- Rear body of an underwater vehicle: carries four thrusters, ties the frame's ends and takes the tether's pull. 1,500 a year.
- Datum: vehicle centre; (across, aft, up) in mm.
- Side rods, 8 dia, end at (±126, 139, ±45); cross screws at 133 aft.
- Inner rods, 5 dia, end at (±60.5, 168, ±17).
- Rails, 5 dia, end at (±25.5, 132.6, ±63). M3 screws enter their ends from aft, the upper two through the bridge.
- Thruster ducts, 61.2 dia, pass out through the shell. Axes through (±77, 150, ±57.5), leaning inward 28° and away from mid-height 38.5°. Fixing points (±112, 121, ±67) and (±41.5, 129, ±48). Thrust 10 N each.
- Battery, 115 dia, slides out aft on the axis.
- Tether loop pulls 120 N aft at 79 up. A metal bridge stands behind, front face 139 aft, top 71 up, with a 4.5 hole at 67.6 up.
- Room: 300 wide, 200 high, to 200 aft.
- Sea water, knocks.

One piece has to locate rods, ducts and battery together, and 1,500 a year pays for a mould, so it is moulded in tough PC-ABS.

The wall is 2.4 mm. A ladder of 1.2 mm ribs stiffens the rim; at half the wall they leave little sink. Bosses for the duct screws are cored for the same reason. The duct openings and rod-screw holes lie across the mould's pull, so each is drafted along its own axis for a slide. A collar guides the battery, with 0.36 mm round it at the mouth.

The tether's loop goes on a T post, 10 mm deep, its stem and arms hollow from behind. It leans on the bridge, and a 4.4 mm peg enters the bridge's hole. The pull then acts only 8 mm above its support: 960 N mm, about 10 MPa in the neck. Three ribs tie the post's foot to the collar. Solid arms would be 5.5 mm thick against a wall of 2.4, and would sink or hold voids. So each arm has a slot from behind, 2 mm high at 83.25 up and 7.6 deep, from the stem's hollow out to 9.5 across; at its mouth this leaves 1.65 mm above and below it. A three-pointed slot pierces the wall on each side.

The part in build123d (millimetres):

```python
"""Rear shell. The origin is the vehicle's centre and z is up, but aft is -y, which the code calls FORWARD; the side that it calls port (+x) is starboard."""

import functools
from math import atan2, cos, degrees, hypot, radians, sin, sqrt, tan, tanh
from build123d import *

DRAFT = tan(radians(0.6))
WALL, RIB = 2.4, 1.2
EYE_R, EYE_DEPTH = 33, 181.5
RIM = [(111.5, 0, 151, 2, 0), (115, 12, 150, 2, 5), (124, 24, 145, 2, 11), (131.5, 37, 138, 2, 17), (133.5, 51, 130, 2, 23), (129.5, 65, 122, 2, 28),
       (120, 76, 116, 2, 33), (105, 82, 112, 2, 38), (89, 83, 111, 3, 43), (73, 80.5, 112, 8, 48), (58, 73, 117, 18, 53), (46, 63, 125, 30, 59),
       (33, 57, 129.5, 30, 67), (17, 61.5, 130, 24, 78), (0, 64, 130, 22, 90)]
QUARTER = len(RIM) - 1
BATTERY_HOLE = 58
FLANGE_DEPTH = 135
SOCKET_DEPTH, COLLAR_DEPTH = 127, 140  # mouths of the sockets for rods and rails, and of the collar round the battery
VENT_TIP, VENT_END, VENT_BACK = 95, (107.5, 10), 105.3  # the three-pointed slots
VENT_BEVEL, VENT_LEAN, VENT_RIM = (1.8, 1.3), 23, 5.5  # their bevel's width and depth, the lean of the face there, and how far under it their rim ends
POST_TOP, POST_W, POST_DEPTHS = 86, 23, (129, 139)
POST_PEG_D, POST_PEG_L, POST_PEG_Z, POST_RIBS = 4.4, 7, 67.6, (0, 7)
RIB_REACH, RIB_RING, RIB_GRID = (16, 8.6), 7.5, (68, 80, 92)
MOUTH, YAW, PITCH = (77, -150, 57.5), 28, 38.5
DUCT_L = 48
DUCT_R = 30.6
DUCT_GAP = 0.3
EARS, EAR_T, EAR_R = [(112, -121, 67), (41.5, -129, 48)], 2.4, 5.2
ROD_D = 8
ROD_Z = 45
ROD_END_X = 126
ROD_END = 139
ROD_SCREW, ROD_SCREW_X = 133, 131.6
RAIL_D, RAIL_X, RAIL_Z, RAIL_END = 5, 25.5, 63, FLANGE_DEPTH - WALL
INNER_END_AT = (60.5, 17)
INNER_END = 168
INNER_SOCKET = 158
LATCH_YS = (139, 157, 166)


def polar(r, angle, z=0):
    return Vector(r * cos(radians(angle)), r * sin(radians(angle)), z)


def frame(origin, z_dir, x_dir=None):
    return Plane(origin, x_dir, z_dir).location if x_dir else Plane(origin, z_dir=z_dir).location


def corners(profile):
    """The points of a half section (r, z); a third number chamfers that corner."""
    points = []
    for k, p in enumerate(profile):
        here = Vector(*p[:2])
        near = [Vector(*profile[i % len(profile)][:2]) for i in (k - 1, k + 1)]
        points += [here + (q - here).normalized() * p[2] for q in near] if len(p) > 2 else [here]
    return [(p.X, p.Y) for p in points]


def lathe(profile):
    """A half section turned about z."""
    return Solid.revolve(Face(Wire.make_polygon([(r, 0, z) for r, z in corners(profile)])), 360, Axis.Z)


def peg(at, along, r, length, taper=DRAFT):
    """A drafted pin or boss, of radius r at its start."""
    return Solid.make_cone(r, r + taper * length, length, Plane(at, z_dir=along))


def belt(circles, inset=0):
    """The outline round circles (x, y, r) that are listed anticlockwise."""
    turns = []
    for (x, y, r), (u, v, s) in zip(circles, circles[1:] + circles[:1]):
        run = hypot(u - x, v - y)
        turns.append(degrees(atan2(v - y, u - x) - atan2(sqrt(run ** 2 - (r - s) ** 2), r - s)))
    edges = []
    for k, (x, y, r) in enumerate(circles):
        a, sweep, (u, v, s) = turns[k - 1], (turns[k] - turns[k - 1]) % 360, circles[(k + 1) % len(circles)]
        arc = [Vector(x, y) + polar(r - inset, a + sweep * f) for f in (0, 0.5, 1)]
        edges += [Edge.make_three_point_arc(*arc), Edge.make_line(arc[2], Vector(u, v) + polar(s - inset, turns[k]))]
    return Face(Wire(edges))


def thruster_frame(sx=1, sy=1, sz=1):
    out = Vector(-sin(radians(YAW)) * cos(radians(PITCH)), -cos(radians(YAW)) * cos(radians(PITCH)), sin(radians(PITCH)))
    down = (out * out.Z - Vector(0, 0, 1)).normalized()
    return frame(*((v.X * sx, v.Y * sy, v.Z * sz) for v in (Vector(MOUTH), out, down)))


def placed(place, point):
    return (place * Pos(point)).position


FORWARD = Vector(0, -1, 0)


def rim_at(t):
    """A smooth curve through the rows of RIM, mirrored all round; t counts rows from the port waist."""
    def row(k):
        half, k = divmod(k, 2 * QUARTER)
        x, z, depth, width, angle = RIM[min(k, 2 * QUARTER - k)]
        x, angle = (-x, 180 - angle) if k > QUARTER else (x, angle)
        return x * (-1) ** half, z * (-1) ** half, depth, width, angle + 180 * half
    rows, f = [row(int(t // 1) + i) for i in range(-2, 4)], t % 1
    poles = [[(8 * b - a - c) / 6 for a, b, c in zip(*rows[i:i + 3])] for i in range(4)]
    weights = ((1 - f) ** 3, 3 * f ** 3 - 6 * f * f + 4, -3 * f ** 3 + 3 * f * f + 3 * f + 1, f ** 3)
    return [sum(w * p[i] for w, p in zip(weights, poles)) / 6 for i in range(5)]


def inward(t):
    a, b = rim_at(t - 0.01), rim_at(t + 0.01)
    return Vector(a[1] - b[1], 0, b[0] - a[0]).normalized()


def crown(x, z):
    """Depth of the face before it rolls off to the rim: the swept wings, blended into a dome about the axis."""
    wing, dome = 182 - x * x / 720 - (x / 79) ** 4 - z * z / (95 + x * x / 75), 192 - (x * x + z * z) / 115
    return (wing + dome + hypot(wing - dome, 2)) / 2


def skin(t, s, under=0):
    """A point on the meridian t, from the rim (s = 0) to the eye (s = 1), so far under the outer face."""
    x, z, depth, width, angle = rim_at(t)
    rim, eye = Vector(x, 0, z), Vector(cos(radians(angle)), 0, sin(radians(angle))) * EYE_R
    run, f = (rim - eye).length, s * (s + 0.02) / 1.02
    flat = rim * (1 - f) ** 2 + (rim + inward(t) * run / 4) * 2 * f * (1 - f) + eye * f * f
    top, roll = crown(flat.X, flat.Z) + (EYE_DEPTH - crown(eye.X, eye.Z)) * f ** 3, sqrt(run / width)
    point = flat + FORWARD * (depth + (top - depth) * tanh(roll * s) / tanh(roll))
    if not under:
        return point
    normal = (skin(t, s + 0.001) - point).cross(skin(t + 0.001, s) - skin(t - 0.001, s)).normalized()
    return point + normal * under


def meridian(t, under=0, start=0):
    steps = 14
    return Edge.make_spline([skin(t, start + (1 - start) * (k / steps) ** 1.3, under) for k in range(steps + 1)], parameters=[(k / steps) ** 1.3 for k in range(steps + 1)])


def quarter(section):
    """A solid lofted through closed sections, one at each third of a row of the rim."""
    return Solid.make_loft([section(k / 3) for k in range(3 * QUARTER + 1)])


def closed(edge, *points):
    way = [edge @ 1, *points, edge @ 0]
    return Wire([edge, *(Edge.make_line(a, b) for a, b in zip(way, way[1:]))])


@functools.cache
def shell_wall():
    def section(t):
        outer, inner = meridian(t), meridian(t, WALL)
        return Wire([outer, Edge.make_line(outer @ 1, inner @ 1), inner, Edge.make_line(inner @ 0, outer @ 0)])
    return quarter(section)


@functools.cache
def shell_room():
    """All that lies behind the middle of the wall: ribs and bosses are trimmed to it."""
    def section(t):
        edge = meridian(t, WALL / 2)
        return closed(edge, *(Vector(p.X, -100, p.Z) for p in (edge @ 1, edge @ 0)))
    return quarter(section)


def rib(a, b):
    """A rib whose free edge runs from a to b."""
    side, run = Vector(a.Z - b.Z, 0, b.X - a.X).normalized(), Vector(b.X - a.X, 0, b.Z - a.Z).normalized()
    ends = ((a, -1, 1), (b, 1, 1), (b, 1, -1), (a, -1, -1))
    wires = [Wire.make_polygon([p + (FORWARD + run * end * 2 * DRAFT) * rise + side * way * (RIB / 2 + rise * DRAFT) for p, end, way in ends]) for rise in (0, 60)]
    return Solid.make_loft(wires, ruled=True)


def shell_ribs():
    """The ladder inside a quarter of the rim."""
    stations = [0.4 + 0.95 * k for k in range(11)]
    at = lambda t, reach, rise: skin(t, 0) + inward(t) * reach + FORWARD * rise
    ribs = [rib(at(t, 0.5, 1.5), at(t, RIB_REACH[t > 4.5], 3)) for t in stations]
    ring = [at(t, RIB_RING, 3.6) for t in stations[1:]]
    return ribs + [rib(a - (b - a) * 0.02, b + (b - a) * 0.02) for a, b in zip(ring, ring[1:])]


def duct_way():
    """The slanted opening for a duct."""
    return thruster_frame() * peg((0, 0, -DUCT_L - 6), (0, 0, 1), DUCT_R + DUCT_GAP, 180, 0.009)


def rod_screw_way():
    return frame((ROD_END_X, -ROD_SCREW, ROD_Z), (1, 0, 0)) * lathe([(0, 0), (1.65, 0), (1.7, ROD_SCREW_X - ROD_END_X), (3.1, ROD_SCREW_X - ROD_END_X), (3.7, 60), (0, 60)])


def vent_outline(grow=0):
    """The three-pointed slot beside the waist."""
    x, z = VENT_END
    with BuildSketch() as slot:
        with BuildLine():
            ThreePointArc((VENT_TIP + 1, 0), (102, 3), (x - 1, z - 1))
            ThreePointArc((x - 1, z - 1), (VENT_BACK - 1, 0), (x - 1, 1 - z))
            ThreePointArc((x - 1, 1 - z), (102, -3), (VENT_TIP + 1, 0))
        make_face()
        offset(amount=1 + grow)
    return slot.face()


def vent_face():
    """Touches the shell at the slot's middle."""
    x, lean = VENT_BACK - 4, radians(VENT_LEAN)
    return Plane((x, -crown(x, 0), 0), (cos(lean), sin(lean), 0), (sin(lean), -cos(lean), 0))


def vent_way(grow=0):
    return extrude(Plane.XZ.offset(RIM[0][2]) * vent_outline(grow), 24, dir=FORWARD, taper=-1, mode=Mode.PRIVATE).solid()


def vent_bevel():
    (width, depth), face = VENT_BEVEL, vent_face()
    return Solid.make_loft([(face * Pos(-face.origin.X, 0, depth * rise) * vent_outline(width * (1 + rise))).outer_wire() for rise in (-1.3, 0.8)], ruled=True)


def ear_face(ear, grow=0):
    """Outline of a duct's ear on its seat, with the web that runs to the duct."""
    local = placed(thruster_frame().inverse(), ear)
    foot = placed(thruster_frame(), (0, 0, local.Z))
    out = placed(thruster_frame(), (0, 0, 1)) - Vector(MOUTH)
    centre = Vector(ear) + out * (EAR_T / 2 / -out.Y)
    toward = Vector(foot.X - centre.X, foot.Z - centre.Z).normalized() * 15.5
    return Plane.XZ.offset(-ear[1]) * belt([(centre.X, centre.Z, EAR_R + grow), (centre.X + toward.X, centre.Z + toward.Y, EAR_R + 2.5 + grow)])


def shell_quarter(inside, outside, openings, pilots=()):
    """The upper port quarter: wall, ribs, bosses and sockets, with what else stands inside and outside the wall. Bosses are cored down to the wall."""
    x, z = INNER_END_AT
    bosses = [peg(ear, FORWARD, 3.1, 50) for ear in EARS] + [peg((x, -INNER_SOCKET, z), FORWARD, 4.3, 30), peg((ROD_END_X, -SOCKET_DEPTH, ROD_Z), FORWARD, 6.1, 30)]
    sockets = [peg((ROD_END_X, -ROD_END, ROD_Z), -FORWARD, ROD_D / 2 + 0.05, 20), peg((x, -INNER_END - 0.3, z), -FORWARD, RAIL_D / 2 + 0.05, 12),
               peg((RAIL_X, -RAIL_END, RAIL_Z), -FORWARD, RAIL_D / 2 + 0.05, 10), peg((RAIL_X, -RAIL_END + 1, RAIL_Z), FORWARD, 1.7, 10)]
    cores = [peg(Vector(at) - FORWARD, FORWARD, r, 40, -DRAFT) for at, r in (*((p, 1.22) for p in (*EARS, *pilots)), ((ROD_END_X, -ROD_END, ROD_Z), 3.3), ((x, -INNER_END, z), 2))]
    with BuildPart() as shell:
        add(shell_ribs())
        add([Solid.extrude(ear_face(ear, 1.2).moved(Pos(FORWARD * 0.5)), FORWARD * -30) for ear in EARS], mode=Mode.SUBTRACT)
        add([*bosses, vent_way(RIB).split(vent_face().offset(-VENT_RIM)), *inside])
        add(cores, mode=Mode.SUBTRACT)
        add(shell_room(), mode=Mode.INTERSECT)
        add([shell_wall(), *outside])
        add([duct_way(), rod_screw_way(), vent_way(), *sockets, *openings], mode=Mode.SUBTRACT)
        add(vent_bevel(), mode=Mode.SUBTRACT)
    return shell.part


def beyond_wall(shape):
    """The part of a shape that stands on the shell's outside, in the upper port quarter."""
    return max((shape & Solid.make_box(200, 200, 200, Plane((0, -300, 0)))).cut(shell_room()).solids(), key=lambda s: s.center().Z)


@functools.cache
def rear_quarter(ribs=()):
    collar = peg((0, -COLLAR_DEPTH, 0), FORWARD, BATTERY_HOLE + 2, 45)
    tie = peg(Vector(EARS[1][0], 0, EARS[1][2]).normalized() * (BATTERY_HOLE + 3.3) + FORWARD * (COLLAR_DEPTH + 0.5), FORWARD, 2.9, 30)  # joins the inner ear's boss to the collar
    webs = [rib(Vector(x, -160, -1), Vector(x, -160, 22)) for x in RIB_GRID] + [rib(Vector(BATTERY_HOLE, -161, 0), Vector(RIB_GRID[-1] + 0.3, -161, 0))]
    with BuildPart() as lug:
        with BuildSketch(Plane.XZ.offset(SOCKET_DEPTH)):
            add(belt([(RAIL_X, RAIL_Z, 5.2), (RAIL_X - 3, 52, 7)]))
        extrude(amount=FLANGE_DEPTH - SOCKET_DEPTH, dir=FORWARD, taper=1)
        add([peg((RAIL_X, -LATCH_YS[0], RAIL_Z), -FORWARD, 3.6, LATCH_YS[0] - RAIL_END - 1)])
    return shell_quarter([collar, tie, *webs, *ribs], [beyond_wall(lug.part)], [peg((0, -125, 0), FORWARD, BATTERY_HOLE - 0.3, 65)])


@functools.cache
def tether_post():
    """The port half of the T post that takes the tether's pull, cored from behind. Its back and its peg bear on the battery's bridge, which is screwed to the rails."""
    w, (near, far) = POST_W / 2, POST_DEPTHS
    half = [(13.5, 56), (13.5, 61.5), (8, 66.5), (5.3, 72), (4.6, 76), (4.6, 80.5), (w - 3, 80.5), (w - 3, 77.5), (w, 77.5), (w, POST_TOP)]
    core = [(6, 65.2), (3, 71.5), (2.4, 76), (2.4, 83.5)]
    slot = [(9.5, 82.25), (9.5, 84.25)]  # cores the arms, which would sink if solid
    both = lambda points: [*points, *((-x, z) for x, z in points[::-1])]
    with BuildPart() as post:
        with BuildSketch(Plane.XZ.offset(near)):
            Polygon(*both(half), align=None)
            fillet(vertices().filter_by(lambda v: 63 < v.Y < 77), 6)
            fillet(vertices().filter_by(lambda v: v.Y > 77.4), 1.2)
        extrude(amount=far - near, dir=FORWARD, taper=0.6)
        for outline in (core, slot):
            with BuildSketch(Plane.XZ.offset(far)):
                Polygon(*both(outline), align=None)
            extrude(amount=far - near - WALL, dir=-FORWARD, taper=1, mode=Mode.SUBTRACT)
        tip, r = far + POST_PEG_L, POST_PEG_D / 2
        add(frame((0, 0, POST_PEG_Z), FORWARD, (1, 0, 0)) * lathe([(0, near + 1), (r + 0.7, near + 1), (r + 0.6, far), (r, far), (r - POST_PEG_L * DRAFT, tip, 0.5), (0, tip)]))
    return beyond_wall(post.part)


@functools.cache
def post_quarter():
    """The rear shell's upper port quarter, with the post and the ribs that tie its foot to the collar."""
    ribs = [rib(Vector(x, -POST_DEPTHS[0] - 2, sqrt((BATTERY_HOLE + 0.6) ** 2 - x * x)), Vector(x, -POST_DEPTHS[0] - 2, 65)) for x in POST_RIBS]
    return rear_quarter(tuple(ribs)).fuse(tether_post())


with BuildPart() as shell:
    add([post_quarter(), rear_quarter().mirror(Plane.XY)])
    mirror(about=Plane.YZ)

result = shell.part
```
